In a 400 V servo motor, each coil sits on a former between two flanges, open along its sides. The part wanted closes one such side, so that no wire can reach iron or the next coil. Distances are from the motor's axis and from the tooth's centre line.

- Inner flange: outer face at 18.1, edge 10 from the centre line; iron at 18.0.
- Outer flange: outer face at 25.4, edge 13.65 from the centre line; iron at 25.5.
- Both flanges are recessed by 0.2 over the last 3.3 mm to their edges.
- The next coil, with an equal part of its own, begins at a plane 30° from the centre line.
- At that plane the outer iron turns a corner of 2 mm radius.
- Iron stack: 32 long. The part goes in from its end, once the coils are in place.
- Surface path from wire to iron: at least 3 mm.
- Coils at about 120 °C; resin follows.
- 72,000 a year.

Only a film fits here: the flanges clear the iron by 0.1 and their recesses add 0.2. A class F laminate of aramid paper and PET film, 0.25 mm thick, fills the recess and stands 0.05 proud, so it still slides past the iron. It is cut with a steel-rule die and folded twice over a hot form, which is cheap and keeps the bends at 0.3 mm inside radius. The outer bend needs that radius: with it the film clears the iron's rounded corner by 0.04 mm, and a sharp fold would touch.

The result is a channel. Its web leans at 30°, along the middle of the slot, and stays 0.02 short of the dividing plane. Two films, 0.5 mm together, therefore part neighbouring coils. The feet lap both flanges by 3 mm, so the surface path from wire to iron runs round the flange and back along the foot.

At 40 mm it stands 4 mm out of the stack at each end, where the wire turns past the iron's edge. Turned end for end, the same piece serves the coil's other side.

CAD program (CadQuery, mm):

```python
"""Slot liner.

X runs from the tooth's centre line, Y along the stack from its middle, and Z outward from
the inner flange's outer face, which lies 18.1 from the motor's axis.
"""

from math import cos, radians, tan
import cadquery as cq

SHEET = 0.5
SHEETS = 64
STACK = SHEET * SHEETS
TEETH = 6
SHOE_FLAT = 18
YOKE_FLAT = 25.5
BOBBIN_PLAY = 0.1
BOBBIN_H = YOKE_FLAT - SHOE_FLAT - 2 * BOBBIN_PLAY
INNER_CHEEK, OUTER_CHEEK = (20, STACK + 12, 4.8), (27.3, STACK + 18.5, 8.4)  # width, length, corner radius
LINER_T, LINER_R, LINER_LAP, LINER_L, LINER_PLAY, REBATE = 0.25, 0.3, 3, STACK + 8, 0.02, 0.2


def slope(angle):
    return tan(radians(angle))


def liner_corners(out):
    """The liner's inner face, or what lies that far outside it, as (x, z) on the bobbin; its web lies along the middle of the slot."""
    lean = 180 / TEETH
    web = lambda z: (SHOE_FLAT + BOBBIN_PLAY + z) * slope(lean) - (LINER_T + LINER_PLAY - out) / cos(radians(lean))
    low, high = REBATE - out, BOBBIN_H - REBATE + out
    return [(INNER_CHEEK[0] / 2 - LINER_LAP, low), (web(low), low, LINER_R + out), (web(high), high, LINER_R + out), (OUTER_CHEEK[0] / 2 - LINER_LAP, high)]


corners = liner_corners(0) + liner_corners(LINER_T)[::-1]
liner = cq.Workplane("XZ").polyline([c[:2] for c in corners]).close().extrude(LINER_L / 2, both=True)

# a corner's third number is its radius
for corner in corners:
    if len(corner) > 2:
        x, z, radius = corner
        liner = liner.edges("|Y").edges(cq.selectors.NearestToPointSelector((x, 0, z))).fillet(radius)

result = liner
```
